Every track wheel runs on two sealed 6204 bearings (20 × 47 × 14) in a 47 mm bore. Something must keep their inner rings 12 mm apart.

Two M10 bolts clamp the whole stack along the axle, so allow for 27 kN through this piece. The inner rings' shoulders are 28.6 mm in diameter; seals and outer rings turn and must not be touched. The axle is 19.96 mm in diameter with a 2 mm chamfer on its end. It is pushed through after both bearings are in, when nobody can reach your piece any more, so it must not drop out of the axle's way. The space is closed, but the parts may lie in a damp store first. There are six wheels on a mower and 500 mowers a year: 3,000 pieces.

The clamping force sets the ring and blind assembly sets the rib. The ring is 26 mm outside with a 20.25 mm bore and 12 mm long, so it bears on the inner rings only. Its 0.5 mm chamfers end the contact at 25 mm diameter, and the inner rings' bore edges, rounded by about 1 mm, begin it at 22 mm. That leaves 111 mm², and 27 kN gives 244 MPa, which bright free-cutting steel bears: in bar of this size it yields at about 300 MPa.

A plain ring would fall to the bottom of the 47 mm bore and block the axle. So a rib, 44 mm in diameter and 3 mm wide, stands round the middle. It lets the ring drop by only 1.5 mm. The axle's chamfered end has a radius of 8 mm and still finds the hole, whose nearest edge is then 8.6 mm from the axis. The rib keeps 4.5 mm from either bearing.

It is turned from bar. The rib costs chips, but the steel cuts fast and the piece needs no second operation except zinc plating against rust in store.

CAD program (build123d, mm):

```python
"""Wheel spacer."""

import math
from build123d import *

SPACER_D = 26
SPACER_L = 12
SPACER_BORE = 20.25
SPACER_RIB = (44, 3)


def outline(points):
    """A face through corners (x, y) or (x, y, radius)."""
    corners = [Vector(*p[:2]) for p in points]
    turns = []
    for k, (p, at) in enumerate(zip(points, corners)):
        u, v = (at - corners[k - 1]).normalized(), (corners[(k + 1) % len(corners)] - at).normalized()
        back = p[2] * math.tan(math.radians(u.get_angle(v)) / 2) if len(p) > 2 else 0
        turns.append((at - u * back, u, at + v * back))
    edges = []
    for (a, u, b), (following, _, _) in zip(turns, turns[1:] + turns[:1]):
        if (b - a).length > 1e-6:
            edges.append(Edge.make_tangent_arc(a, u, b))
        if (following - b).length > 1e-6:
            edges.append(Edge.make_line(b, following))
    face = Face(Wire(edges))
    return face if face.normal_at().Z > 0 else -face


def section(points):
    """Half section (radius, z) of a round piece."""
    return Plane.XZ * outline(points)


def spacer_profile():
    bore, r, rib = SPACER_BORE / 2, SPACER_D / 2, SPACER_RIB[0] / 2
    half = [(bore, 0), (r - 0.5, 0), (r, 0.5), (r, (SPACER_L - SPACER_RIB[1]) / 2), (rib, (SPACER_L - SPACER_RIB[1]) / 2)]
    return half + [(r, SPACER_L - z) for r, z in half[::-1]]


with BuildPart() as spacer:
    revolve(section(spacer_profile()), Axis.Z)

result = spacer.part
```
